- Covers the lower left front of a driverless truck, between a scanner's viewing slot and the covers above. It gets kicked and bumped by pallets.
- Datum: x forward from the fork heel, y left from the middle, z up from the floor.
- It runs flush with the bumper below, whose outline in plan is (435, 216), (435, 262), (385, 385), (372, 398), (109, 398), (87, 376), (87, 280).
- Frame deck: its edge lies 4 mm inside that outline at the front and side.
- Fixing points: M5 threads in the front plate (face x = 432) at y = 229, z = 148 and 188; and in the frame's rear edge (x = 90) at y = 290, z = 200 and 300.
- Covers above: the lower edge rises rearward at 22 degrees from z = 213 at x = 435, then runs level at 326.
- Ledge: at the slanted corner these covers stand further in. A 2 mm steel plate, welded inside the skirt 1 mm below its upper edge from x = 426 to 306, closes the gap.
- Keep the view free below z = 125 at the front and 170 along the side.
- 150 a year.

Kicks and pallet corners call for something stiffer than thin cover sheet, while the deck's edge leaves 4 mm. The skirt is 3 mm S235, which keeps 1 mm clear of the deck. Laser cutting and folding suit 150 a year, and powder coating protects it once the ledge is welded in.

One strip follows the bumper's outline through five bends of 3 mm inside radius. All of them are vertical, so the flat blank carries the sloping edges and no second folding direction is needed.

The lower edge is at 127 mm across the front. It climbs along the slanted corner to 173 mm for the side, outside the scanner's view. The upper edge follows the 22 degree line 1 mm below it, then runs level at 325 mm.

Four 5.5 mm holes take the M5 screws, two at each end.

CAD program (FreeCAD, mm):

```python
"""Left skirt."""

import math
import FreeCAD as App
import Part
from FreeCAD import Vector

FRONT = 435
REAR = 88
SLOPE = 22  # of the upper edge, in degrees
RISE = math.tan(math.radians(SLOPE))
HEM_Z = 213
DOOR_Y = 216
CORNER_Y = 262
SIDE_Y, REAR_CUT = 398, 22  # outer face of the side; the cut rear corner
SKIRT_Z = 325
SLOT_FRONT_Z = 127
SLOT_SIDE_Z = 173
SKIRT_CORNER = ((385, 385), (372, SIDE_Y))
PANEL_T = 2
SKIRT_T = 3
SEAM = 1
INNER = REAR + PANEL_T  # rear face of the frame
MAST_SHIM = 2
MAST_Y = 278
CHEEK_T = 20
CHEEK_IN = MAST_Y + MAST_SHIM
FREE = {3: 3.4, 4: 4.5, 5: 5.5, 6: 6.6, 8: 9, 16: 18.5}  # clearance holes, ISO 273
X, Z = Vector(1, 0, 0), Vector(0, 0, 1)


def hem_z(x):
    return HEM_Z + (FRONT - x) * RISE


def drill(shape, places, diameter, depth):
    """Each place is (point, axis), with the axis out of the face."""
    return shape.cut([Part.makeCylinder(diameter / 2, depth, point, -axis) for point, axis in places])


def quad(*p):
    return Part.Face(Part.makePolygon([*p, p[0]]))


def fold(corners, thickness, radius):
    """Sheet that is bent to the left about upright lines. Each corner is (x, y, low, high): a point of the face
    that has the metal on its left, and how far the sheet reaches along the bend there."""
    points = [Vector(x, y, 0) for x, y, low, high in corners]
    ways = [(b - a).normalize() for a, b in zip(points, points[1:])]
    turns = [0, *[math.atan2(a.cross(b).z, a.dot(b)) for a, b in zip(ways, ways[1:])], 0]
    reach = radius + thickness
    setback = [reach * math.tan(turn / 2) for turn in turns]
    parts = []
    for k, way in enumerate(ways):
        a, b, inward = points[k] + way * setback[k], points[k + 1] - way * setback[k + 1], Z.cross(way)
        (low0, high0), (low1, high1) = corners[k][2:], corners[k + 1][2:]
        low, high = b + Z * low1, b + Z * high1
        parts.append(quad(a + Z * low0, a + Z * high0, high, low).extrude(inward * thickness))
        turn = turns[k + 1]
        if abs(turn) > 1e-6:
            section = quad(low, low + inward * thickness, high + inward * thickness, high)
            parts.append(section.revolve(b + inward * reach, Z, math.degrees(turn)))
    return parts[0].multiFuse(parts[1:]).removeSplitter()


def between(a, b, share):
    return tuple(p + (q - p) * share for p, q in zip(a, b))


SKIRT_SCREWS = [(Vector(FRONT, 229, z), X) for z in (188, 148)]
SKIRT_REAR_SCREWS = [(Vector(INNER - SKIRT_T, CHEEK_IN + CHEEK_T / 2, z), -X) for z in (200, 300)]


def skirt_plan():
    """The outside of skirt and bumper, from the front end round the left side to the frame's rear edge."""
    rear = INNER - SKIRT_T
    return [(FRONT, DOOR_Y), (FRONT, CORNER_Y), *SKIRT_CORNER, (rear + REAR_CUT, SIDE_Y), (rear, SIDE_Y - REAR_CUT), (rear, CHEEK_IN)]


plan = skirt_plan()
plan[0] = (FRONT, DOOR_Y + SEAM / 2)
plan[4:4] = [(FRONT - (SKIRT_Z + SEAM - HEM_Z) / RISE, SIDE_Y)]
plan[2:2] = [between(plan[1], plan[2], 0.45)]
skirt = fold([(x, y, SLOT_FRONT_Z if k < 3 else SLOT_SIDE_Z, min(hem_z(x) - SEAM, SKIRT_Z)) for k, (x, y) in enumerate(plan)], SKIRT_T, 3)
skirt = drill(skirt, SKIRT_SCREWS + SKIRT_REAR_SCREWS, FREE[5], SKIRT_T)

result = skirt
Part.show(result)
```
